Stacked 260 high to 132 mm and welded, these sheets form the stator core of a four-pole servo motor that turns at up to 3200 rpm and peaks at 31.2 Nm. About the shaft axis, the core surrounds a rotor 86 across with a 0.7 gap, holds 24 coil sides, each of 54 wires 1.2 thick in a 0.4 liner closed by a 0.4 cap wedge, and is shrunk by 0.1 into a 132 aluminium bore that loosens when hot. Four 4 mm dowels then hold it: they come in vertically from above, 7.8 to one side of the axis, and from below, 7.8 to the other, and their tips stop 63.5 from the horizontal centre plane; 390,000 sheets are needed a year.

The field alternates at up to 107 Hz, so the core is 0.5 mm M400-50A strip with an insulating, weldable coat. At 390,000 a year a progressive die is the clear choice, and all sheets are alike.

The bore is 87.4 for the gap and the outside 132.1 for the shrink fit. Teeth are parallel, 4 mm wide, so the flux density stays even along them. The slots between widen from 7.8 to 11.2 mm and run from radius 44.9 to 58. Inside liner and wedge that leaves about 101 mm², which 54 wires fill to 54 × 1.2² / 101 = 77 %. The 2.5 mm mouth passes the wires. Behind the slots, 8 mm of iron closes the flux path.

Two keyways 3.92 wide make the 4 mm dowels bite without play. They and four weld grooves of R1.5 lie behind teeth, where the iron has most to spare.

The part in build123d (millimetres):

```python
"""Lamination."""

from math import cos, hypot, radians, sin, tan
from build123d import *

GROOVE_PITCH = 7.8
EDGE_R = 0.5
SHEET_T = 0.5
STATOR_D, STATOR_BORE = 132, 87.4
STATOR_SHRINK = 0.1
SLOTS = 24
SLOT_ANGLE = 360 / SLOTS
TOOTH_W, SLOT_MOUTH, SLOT_TOP, SLOT_FLOOR, SLOT_R = 4, 2.5, 44.9, 58, 1.5
WELDS, WELD_R = 4, 1.5
DOWEL_WAY_W = 3.92
DOWEL_ACROSS, DOWEL_TIP = GROOVE_PITCH, 63.5  # in a groove of the housing and behind a tooth; the tip stands on the keyway's floor


def polar(radius, angle):
    return radius * cos(radians(angle)), radius * sin(radians(angle))


def bolt_circle(diameter, count, first):
    return [polar(diameter / 2, first + 360 * k / count) for k in range(count)]


def rounded_outline(corners, plane=Plane.XY):
    """A face from corners (x, y, radius)."""
    with BuildSketch() as sketch:
        Polygon(*[c[:2] for c in corners], align=None)
        for radius in sorted({c[2] for c in corners if c[2]}):
            places = [c for c in corners if c[2] == radius]
            fillet([v for v in sketch.vertices() if any(hypot(v.X - x, v.Y - y) < 1e-4 for x, y, _ in places)], radius)
    return plane * sketch.sketch


def slot_half(x, inset=0):
    """Half the width of a slot between two parallel-sided teeth, at x from the axis."""
    half = radians(SLOT_ANGLE / 2)
    return x * tan(half) - (TOOTH_W / 2 + inset) / cos(half)


def slot_corners():
    """One slot about +x, with its mouth running into the bore."""
    side = [(STATOR_BORE / 2 - 1, SLOT_MOUTH / 2, 0), (SLOT_TOP, SLOT_MOUTH / 2, 0), (SLOT_TOP, slot_half(SLOT_TOP), EDGE_R), (SLOT_FLOOR, slot_half(SLOT_FLOOR), SLOT_R)]
    return [(x, -y, r) for x, y, r in side] + side[::-1]


def dowel_way_corners():
    """The upper keyway for the dowels, drawn on past the rim."""
    near, far, out = DOWEL_ACROSS - DOWEL_WAY_W / 2, DOWEL_ACROSS + DOWEL_WAY_W / 2, STATOR_D / 2 + 1
    return [(near, DOWEL_TIP, EDGE_R), (far, DOWEL_TIP, EDGE_R), (far, out, 0), (near, out, 0)]


WELD_GROOVES = bolt_circle(STATOR_D, WELDS, SLOT_ANGLE / 2)

slot, keyway = rounded_outline(slot_corners()), rounded_outline(dowel_way_corners())
with BuildPart() as sheet:
    with BuildSketch():
        Circle((STATOR_D + STATOR_SHRINK) / 2)
        Circle(STATOR_BORE / 2, mode=Mode.SUBTRACT)
        with PolarLocations(0, SLOTS):
            add(slot, mode=Mode.SUBTRACT)
        with Locations(*WELD_GROOVES):
            Circle(WELD_R, mode=Mode.SUBTRACT)
        with PolarLocations(0, 2):
            add(keyway, mode=Mode.SUBTRACT)
    extrude(amount=SHEET_T)

result = sheet.part
```
